Nine sliding shoes run round on a pump's tilted plate, and this part keeps them from lifting at 2,000 rpm. From the plate's face, each shoe has a 29 mm flange 4 mm thick and then a 20 mm neck up to 15 mm. The necks stand 40 degrees apart on a nominal 47 mm radius and wander about 1.1 mm from there in any direction. In the middle, a ball of 31.5 mm radius, centred 15 mm above the face, presses toward the plate with 795 N. The shoes are already fixed to their 22 mm pistons at assembly. Two ball joints limit the room to 140 mm across. It works in oil; 400 are made a year.

The shoes can't come off their pistons, so each piston has to pass through its hole from the plate's side. That asks for more than 22 mm, while the 29 mm flange must still be caught. I choose 25 mm: the neck has 2.5 mm of play all round for its 1.1 mm of wander, and with the ring midway the flange overlaps by about 0.9 mm on its worst side. Nothing keys the ring, though: it can turn on the ball until a neck meets its hole, 2.5 mm off centre. One side of that flange then falls 0.5 mm short of the hole's edge, but the flange still bears on about 280 degrees of the rim and can't slip through.

The part is a flat ring, 4.5 mm thick and 128 mm across, so I cut it from plate by laser. The centre is turned to a spherical seat of 31.53 mm radius, so the ring can follow the plate's tilt on the ball. The narrowest web, between seat and hole, is 3.6 mm.

Both the ball and the flanges rub on it. I use 42CrMo4, hardened, and grind both faces flat so that all nine flanges are held at one height.

The part in OpenSCAD (millimetres):

```openscad
// Retainer. The origin is the ball's middle; z runs toward the plate, whose face lies at z = 15.

$fn = 96;

FIT = 0.03;
COUNT = 9;
SLIPPER_H = 15;
SLIPPER_T = 4;
RETAINER_D = 128;
RETAINER_T = 4.5;
RETAINER_R = 47;
RETAINER_HOLE = 25;
GUIDE_R = 31.5;
RETAINER_Z = SLIPPER_H - SLIPPER_T - RETAINER_T;

module retainer() {
    difference() {
        translate([0, 0, RETAINER_Z])
            linear_extrude(RETAINER_T)
                difference() {
                    circle(d = RETAINER_D, $fn = 180);
                    for (i = [0 : COUNT - 1])
                        rotate(i * 360 / COUNT)
                            translate([RETAINER_R, 0])
                                circle(d = RETAINER_HOLE);
                }
        sphere(GUIDE_R + FIT);
    }
}

retainer();
```
